Inside the terminal box of a 7.5 kW, 400 V motor, six winding leads and the supply cable meet on six studs. This part carries the studs and insulates them from the earthed aluminium box. The datum is midway between its two mounting bosses.

- Bosses: Ø12 with M5 threads, at y = ±28 mm, their tops 10 mm above the box floor.
- Studs: M5 x 20 brass hexagon bolts, heads 8 mm across flats and 3.5 mm high, at x = -20, 0 and 20, y = ±10. Links 10 mm wide join each pair across y.
- Each stud needs up to 13.2 mm of free thread for nuts, the eyes of lead and supply wire, link and washer, and must not turn while these are tightened.
- Current: 8.7 A in each lead, 15 A in each supply wire.
- Room: 62 mm in x by 54 mm in y; within 12 mm of the line of bosses, up to 45 mm either way in y.
- We build 3,000 motors a year.

The board must insulate 400 V and hold nuts tight in a warm box. I press it in phenolic: a thermoset doesn't soften or creep away under a tightened stud as a thermoplastic could.

The block is 58 x 40 x 14 mm. Each stud comes up from below into a hexagonal pocket, 8.6 mm across flats at its mouth and slightly tapered. An 8 mm head measures 9.2 mm over its corners, so it can't turn.

The pockets are 10 mm deep. The live heads therefore end 6.5 mm above the board's underside, and 16.5 mm above the earthed floor. The remaining 4 mm of phenolic carries the clamping, and 16 mm of each stud stands out for the 13.2 mm stack.

With studs 20 mm apart, 10 mm of air remains between neighbouring links. The two ears are only 5 mm thick, which keeps the earthed screw heads below the live top face. Side walls and holes are drafted to leave the mould.

The model, in FreeCAD:

```python
"""Terminal board."""

import FreeCAD as App
import Part
from FreeCAD import Vector
from math import cos, radians, sin, tan

WALL = 4
DRAFT = 2
CLEAR = {4: 5, 5: 5.5, 6: 6.6, 8: 9, 10: 11}
BOARD = (58, 40, 14)
BOARD_EAR = 5
BOARD_SCREWS = 56
STUD_PITCH = 20


def lean(height, angle=DRAFT):
    return abs(height) * tan(radians(angle))


def boss(d, root, tip, angle=DRAFT):
    """A drafted boss or core pin, d across at its tip."""
    return Part.makeCone(d / 2 + lean(tip - root, angle), d / 2, tip - root, Vector(0, 0, root))


def prism(outline, sizes, height, angle=DRAFT):
    """A solid on z = 0 whose outline draws in by the draft towards its top."""
    bottom = outline(*sizes, 0, 0)
    top = outline(*sizes, lean(height, angle), height)
    return Part.makeLoft([bottom, top], True, True)


def oblong(length, width, radius, inset, z):
    x, y = length / 2 - radius, width / 2 - radius
    centres = [(x, y), (-x, y), (-x, -y), (x, -y)]
    arcs = [
        Part.makeCircle(radius - inset, Vector(u, v, z), Vector(0, 0, 1), 90 * i, 90 * (i + 1))
        for i, (u, v) in enumerate(centres)
    ]
    edges = []
    for arc, following in zip(arcs, arcs[1:] + arcs[:1]):
        start = arc.valueAt(arc.LastParameter)
        end = following.valueAt(following.FirstParameter)
        edges += [arc, Part.makeLine(start, end)]
    return Part.Wire(edges)


def hexagon(flat, inset, z):
    """A hexagon with its flats at the given distance from the centre and a corner on +x."""
    radius = (flat - inset) / cos(radians(30))
    points = [Vector(radius * cos(radians(a)), radius * sin(radians(a)), z) for a in range(0, 360, 60)]
    return Part.makePolygon(points + points[:1])


STUDS = [(i * STUD_PITCH, j * STUD_PITCH / 2) for j in (-1, 1) for i in (-1, 0, 1)]

length, width, height = BOARD
board = prism(oblong, (length, width, 4), height)
board = board.fuse(prism(oblong, (14, BOARD_SCREWS + 14, 6), BOARD_EAR)).removeSplitter()

for x, y in STUDS:  # the studs' heads sit deep, clear of the earthed box
    board = board.cut(prism(hexagon, (4.3,), height - WALL, 1).translated(Vector(x, y, 0)))
    board = board.cut(boss(5.2, 0, height, 1).translated(Vector(x, y, 0)))
for y in (-BOARD_SCREWS / 2, BOARD_SCREWS / 2):
    board = board.cut(boss(CLEAR[5], 0, BOARD_EAR, 1).translated(Vector(0, y, 0)))

result = board.removeSplitter()
Part.show(result)
```
